Water leaves a kettle, and steam reaches its whistle, through this piece, which stands on a flat 39 mm across in the vessel's 0.6 mm stainless shoulder, around a 29 mm port. Measured from that flat along the port's axis, the mouth lies at 41.5 mm, where a flat metal whistle plate 30 mm across is pressed on it with 0.63 N and must seal without rubber until the steam reaches about 1.3 kPa; the whistle's holder hangs 2 mm down around the mouth, with a bore of 32 mm. A handle bracket, shaped to suit, is welded on the upper side 14.5 mm from the flat and pulls with up to 45 N, and 100,000 spouts are needed a year.

The joint to the vessel is welded and the inside is wet, so the spout is 304 stainless, 0.6 mm, polished outside. It is a deep cup: 40 mm of depth at about 29 mm diameter takes several draws, with an anneal between. A taper of 2.5° a side, from 27 mm at the mouth to 30.5 mm at the root, lets it off the punch.

The cup's end is punched out at 24 mm. What remains is a rounded lip with a narrow flat ring of about 12.2 mm radius, on which the whistle plate seats. Over that circle, 0.63 N / 468 mm² = 1.35 kPa, which is where the plate lifts. The outside leaves about 2.4 mm all round to the whistle's holder.

At the root the flange is 36 mm across, and its edge is turned down 1.5 mm. So only a thin rim meets the vessel's flat, where a weld can run all round it.

CAD program (FreeCAD, mm):

```python
"""Spout. Z runs out along its axis from the mouth, at 0; the vessel's flat lies at -41.5."""

from math import cos, radians, sin, tan

import FreeCAD as App
import Part
from FreeCAD import Vector

SPOUT_L = 41.5
MOUTH_R, SPOUT_TAPER, FLANGE_R, FLANGE_H, SPOUT_BEND = 13.5, 2.5, 18, 1.5, 0.6
SPOUT_T = 0.6
MOUTH_D = 24


def bend(centre, r, start, end):
    """Three points of an arc in the XZ plane, its angles in degrees from X towards Z."""
    angles = [radians(d) for d in (start, (start + end) / 2, end)]
    return [centre + Vector(r * cos(t), 0, r * sin(t)) for t in angles]


def spout_profile():
    """The sheet's section, from the end, which is punched out, to the turned-down edge of the flange."""
    root_z, outer = FLANGE_H - SPOUT_L, SPOUT_BEND + SPOUT_T
    hole_r = MOUTH_D / 2
    a = radians(SPOUT_TAPER)

    # centres of the bends at the mouth, the root and the flange's edge
    mouth_z = -outer
    mouth = Vector(MOUTH_R - mouth_z * tan(a) - outer / cos(a), 0, mouth_z)
    bend_z = root_z + SPOUT_BEND
    root = Vector(MOUTH_R - bend_z * tan(a) + SPOUT_BEND / cos(a), 0, bend_z)
    edge = Vector(FLANGE_R - outer, 0, root_z - outer)

    # corners and bends, with straight lines between them
    path = [
        # outside
        [Vector(hole_r, 0, 0)],
        bend(mouth, outer, 90, SPOUT_TAPER),
        bend(root, SPOUT_BEND, 180 + SPOUT_TAPER, 270),
        bend(edge, outer, 90, 0),
        [Vector(FLANGE_R, 0, -SPOUT_L)],
        # inside
        [Vector(FLANGE_R - SPOUT_T, 0, -SPOUT_L)],
        bend(edge, SPOUT_BEND, 0, 90),
        bend(root, outer, 270, 180 + SPOUT_TAPER),
        bend(mouth, SPOUT_BEND, SPOUT_TAPER, 90),
        [Vector(hole_r, 0, -SPOUT_T)],
    ]
    edges = []
    for points, following in zip(path, path[1:] + path[:1]):
        if len(points) == 3:
            edges.append(Part.Arc(*points).toShape())
        edges.append(Part.LineSegment(points[-1], following[0]).toShape())
    return Part.Face(Part.Wire(edges))


result = spout_profile().revolve(Vector(0, 0, 0), Vector(0, 0, 1), 360)
Part.show(result)
```
